Please design the hub of a floor wheel for a 60 kg wall printer that is rolled from room to room. Measure outward from the axle's shoulder, which the hub bears on.

- Axle: journal 15 diameter and 38 long, with a 5 wide key that stands 2 proud.
- End: an M6 cap screw on a washer 17 across and 3 thick clamps the hub. The screw must not stand out beyond the tyre.
- Tyre: rubber, glued on, 130 across and 53 wide, starting level with the shoulder. Its bore is 94.1 at 1 mm from the shoulder and widens to 97.3 at 47; from there outward it is 104.1. The tyre's corner at this step is rounded by 1.6.

Each wheel carries about 150 N, and 600 N when it hits a sill. The wheels are in full view. We need 800 a year, and have money for only a small, simple tool.

800 a year is too many to turn from solid bar, with most of it cut away, and too few for pressure casting. A356 poured in a simple steel die fits between the two.

The die shapes the section. The rim's inside tapers from radius 43 to 43.8 toward its open back, and its outside follows the tyre's taper with 0.05 mm for glue, ending in a 4 mm lip at 104 diameter. A 9 mm web joins rim and boss. Its six windows widen by about 0.3 mm a side toward the front, so they draw cleanly.

The tyre's seat and the middle need machining. As cast, the seat's diameter can be some 0.4 mm out either way, far more than the 0.05 mm for glue, so the die leaves 1 mm on it and on the lip, to be turned true to the bore. The model is the finished hub; the die is cut with this 1 mm added. The bore is 15 mm and 39 long, 1 mm longer than the journal, so the screw really clamps. Beyond it a recess 25 across takes the washer and most of the screw head, which ends at 48 mm, inside the tyre. The washer overlaps the bore by only 1 mm, on about 45 mm² of aluminium, so the screw must be tightened to no more than 4 N m, with thread lock: that clamps with 3.3 kN, or 74 MPa on the seat. The 10 N m usual for M6 would give about 185 MPa and could sink the washer into the casting. The keyway clears the key by 0.3 mm and leaves almost 4 mm of boss. Six blind holes, 3.2 across, are drilled in the boss's front face.

The model, in FreeCAD:

```python
"""Wheel hub, finished. The die leaves 1 mm more on the tyre's seat and the lip, to be turned off."""

import math

import FreeCAD as App
import Part
from FreeCAD import Vector

Z = Vector(0, 0, 1)
JOURNAL_D = 15
KEY_W = 5
KEY_DEEP = 3
HUB_KEYWAY, HUB_BOSS = JOURNAL_D / 2 + KEY_W - KEY_DEEP + 0.3, (14, 46)  # keyway's reach from the axis; boss radius and height
RIM_D, RIM_W, RIM_SEAT, RIM_LIP, WEB_Z, HUB_RECESS, HUB_WINDOWS = 104, 51, (47, 48.6), 4, (34, 43), (25, 39), 6
HUB_HOLE, HUB_HOLES = (3.2, 4), [App.Rotation(Z, 360 * k / HUB_WINDOWS).multVec(Vector(15.2, 0, HUB_BOSS[1])) for k in range(HUB_WINDOWS)]  # diameter and depth; places


def outline(place, corners):
    """A closed wire from corners (u, v) or (u, v, radius)."""
    points = [Vector(c[0], c[1], 0) for c in corners]
    bends = []
    for i, c in enumerate(corners):
        corner = points[i]
        bend = [corner]
        if len(c) == 3:
            radius = c[2]
            back = (points[i - 1] - corner).normalize()
            ahead = (points[(i + 1) % len(points)] - corner).normalize()
            half = back.getAngle(ahead) / 2
            reach = radius / math.tan(half)
            middle = (back + ahead).normalize() * (radius / math.sin(half) - radius)
            bend = [corner + back * reach, corner + middle, corner + ahead * reach]
        bends.append([place.multVec(p) for p in bend])
    edges = []
    for i, bend in enumerate(bends):
        edges.append(Part.LineSegment(bends[i - 1][-1], bend[0]).toShape())
        if len(bend) == 3:
            edges.append(Part.Arc(*bend).toShape())
    return Part.Wire(edges)


def turned(profile):
    """A profile of (radius, z), revolved about z."""
    upright = App.Placement(Vector(0, 0, 0), App.Rotation(Vector(1, 0, 0), 90))
    return Part.Face(outline(upright, profile)).revolve(Vector(0, 0, 0), Z, 360)


def hub_profile(bore):
    """The hub's half section, between the points that bore gives for its middle."""
    lip = RIM_W - RIM_LIP
    return bore + [(18, HUB_BOSS[1], 2), (21, WEB_Z[1], 3), (42, WEB_Z[1], 4), (47.5, RIM_W, 1.5), (RIM_D / 2 - 0.2, RIM_W, 1.5), (RIM_D / 2, lip), (RIM_SEAT[1], lip, 1.6),
                   (RIM_SEAT[0], 1), (43.8, 1), (43, WEB_Z[0], 3), (16.5, WEB_Z[0], 3)]


def hub_windows():
    """Six windows that narrow toward the back of the web, for draft."""
    windows = []
    for k in range(HUB_WINDOWS):
        turn = App.Rotation(Z, 360 * (k + 0.5) / HUB_WINDOWS)
        rooms = [outline(App.Placement(Vector(0, 0, z), turn), [(25 - more, -3.5 - more, 2.5), (38 + more, -8 - more, 3), (38 + more, 8 + more, 3), (25 - more, 3.5 + more, 2.5)])
                 for z, more in ((WEB_Z[0] - 1, 0), (WEB_Z[1] + 1, 0.4))]
        windows.append(Part.makeLoft(rooms, True, True))
    return windows


r, (recess, floor) = JOURNAL_D / 2, HUB_RECESS  # the washer has only a 1 mm edge to bear on: 4 N m at most, with thread lock
hub = turned(hub_profile([(HUB_BOSS[0], 0), (r + 0.6, 0), (r, 0.6), (r, floor), (recess / 2, floor), (recess / 2, HUB_BOSS[1])]))
keyway = Part.makeBox(HUB_KEYWAY, KEY_W, floor, Vector(0, -KEY_W / 2, 0))
diameter, depth = HUB_HOLE
holes = [Part.makeCylinder(diameter / 2, depth, point, -Z) for point in HUB_HOLES]

for tool in hub_windows() + [keyway] + holes:
    hub = hub.cut(tool)

result = hub
Part.show(result)
```
